- A toy quadcopter holds its height by air pressure. Gusts from its rotors and light on the sensor would upset the reading, so the sensor needs a cover that still lets pressure through.
- The sensor is 2.5 x 2 mm and 0.95 mm high, soldered on a flat board. Its port is in the top.
- Measured from the sensor's centre and the board's surface, an aerial wire 0.5 mm thick passes 2.7 mm to one side at a height of 3.6 mm. The dome is more than 7 mm up.
- No load but vibration and falls; it must stay in place.
- 200,000 a year, placed by hand.

The cover has to slow air down without sealing it off, which open-cell foam does. A moulded cap would need a vent, and the draught would find it.

I make it a plain block, 4.6 x 4.6 x 3 mm. Nothing presses on it from above, so it bulges over the sensor, to at most 3.95 mm above the board. It overlaps the sensor by at least 1 mm on every side, where it can stick to the board. Glue must stay off the port. The half width of 2.3 mm also keeps it clear of the aerial, whose near side is 2.45 mm from the centre.

Being square, it can go on in any quarter turn. The corners are rounded by 0.8 mm. Die cutting from plain sheet is the cheapest way to such a piece, and the sheet sets the thickness. Gummed sheet won't do, since its glue would cover the port. Instead, a dab of thick glue goes on the board along each long side of the sensor, where the foam overlaps by 1.3 mm, and is kept off the sensor's top. The foam is pressed down beside the sensor until the glue holds.

The part in build123d (millimetres):

```python
"""Barometer foam."""

from build123d import *

FOAM = (4.6, 4.6, 3)
FOAM_CORNER = 0.8


def foam_piece(length, width, thick):
    with BuildPart() as foam:
        with BuildSketch():
            RectangleRounded(length, width, FOAM_CORNER)
        extrude(amount=thick)
    return foam.part


result = foam_piece(*FOAM)
```
